- Closes the top of a small air chamber that shares one supply among five outlets. It must stay airtight for the product's life.
- Chamber: an ABS trough, 57 × 9 mm outside. Its opening is 54.4 × 6.4 mm with 0.6 mm corners, and narrows downward by 0.7° a side.
- The axes of the air passages lie 3.7 mm below the trough's top edge, and their bore is 2.5 mm. They must stay clear.
- Above: two ribs of the housing cross the lid, 28.5 mm apart, with their undersides 1.35 mm above the trough's edge.
- Pressure: +105 to -55 kPa, changing at every stroke.
- It is never opened again.
- 30,000 a year.

At 105 kPa the opening of 54.4 × 6.4 mm pushes the lid up with about 37 N. A flat lid would hold only by the trough's narrow top edge, and its joint would be peeled. This one has a rim that reaches 2.2 mm into the trough and is cemented all round. The joint is then loaded in shear: 37 N over about 121 × 2.2 mm is 0.14 MPa.

The rim follows the trough's taper and leaves 0.05 mm for the solvent cement. It is 1.2 mm thick and hollow in the middle, and it ends above the 2.5 mm passages.

The plate is 1.3 mm thick, which puts its top 0.05 mm under the housing's ribs, so they back it if the joint creeps. ABS matches the trough, and solvent bonds the two well. The lid is injection-moulded and parts at the face that lies on the trough.

CAD program (CadQuery, mm):

```python
"""Splitter lid. Its rim follows the trough's draft, and is solvent-cemented in it all round. The cover's ribs back it"""

import cadquery as cq

DRAFT = 1
SPLITTER_LONG = 57
SPLITTER_WIDE = 9
SPLITTER_WALL = 1.3
LID_LAP, LID_RIM, BOND_LINE = 2.2, 1.2, 0.05


def rounded_rect(length, width, radius):
    return cq.Sketch().rect(length, width).vertices().fillet(radius).reset()


def splitter_room(inset=0):
    return rounded_rect(
        SPLITTER_LONG - 2 * (SPLITTER_WALL + inset), SPLITTER_WIDE - 2 * (SPLITTER_WALL + inset), 0.6
    )


lid = (
    cq.Workplane("XY")
    .placeSketch(rounded_rect(SPLITTER_LONG - 0.1, SPLITTER_WIDE - 0.1, 1.6))
    .extrude(SPLITTER_WALL, taper=2 * DRAFT)
)
rim = cq.Workplane("XY").placeSketch(splitter_room(BOND_LINE)).extrude(-LID_LAP, taper=DRAFT * 0.7)
hollow = cq.Workplane("XY").placeSketch(splitter_room(BOND_LINE + LID_RIM)).extrude(-LID_LAP, taper=-DRAFT)

result = lid.union(rim).cut(hollow)
```
